Fitters reach a belt drive in a robot's elbow through a cast lid at the back. The lid comes off to set the belt and must seal again afterwards.

Datum: the joint's axis on the lid's centre line, x across and y up.
- Lid outline: x = ±50.3, from y = −49.4 to 71.7. Corner radii are 23 mm below and 19 mm above.
- Rim widths: 5 mm on the housing, 3.5 mm on the lid.
- Only four M3 screws: (±40.5, 62.5) and (±39.5, −39.5), on bosses of 5 mm radius inside the corners.
- Tightened gap: 1.0 mm.
- Dust and splashed water outside; the housing warms to about 65 °C and is painted white.
- One per robot, 400 robots a year.

Four screws must close a joint about 101 by 121 mm, so the seal has to be soft and need little force. I choose silicone sheet, 1.2 mm thick and squeezed to 1.0. It recovers after the lid has been off, stands the warmth and can be white.

The band is 3.9 mm wide and starts 0.3 mm inside the lid's outline. This covers the rest of the lid's 3.5 mm rim without showing as an edge.

All four screw centres fall inside the band's inner edge. Each corner therefore grows an eye of 4.9 mm radius round a 3.4 mm hole, just within the 5 mm boss. The eyes also hold the loose band in position while the lid is offered up, because the screws pass through them. A steel-rule die cuts the band and its eyes together.

The model, in OpenSCAD:

```openscad
// Lid gasket.

$fn = 96;

GASKET_SHEET = 1.2;
LID_SCREWS = [for (s = [[40.5, 62.5], [39.5, -39.5]], k = [1, -1]) [k * s[0], s[1]]];
CLEAR = 3.4;  // M3

module lid_edge(inset) {
    hull()
        for (k = [-1, 1]) {
            translate([k * (50.3 - 23), 23 - 49.4]) circle(r = 23 - inset);
            translate([k * (50.3 - 19), 71.7 - 19]) circle(r = 19 - inset);
        }
}

module posts(points, r) {
    for (p = points)
        translate(p) circle(r = r);
}

linear_extrude(height = GASKET_SHEET)
    difference() {
        lid_edge(0.3);
        difference() {
            lid_edge(4.2);
            posts(LID_SCREWS, CLEAR / 2 + 3.2);
        }
        posts(LID_SCREWS, CLEAR / 2);
    }
```
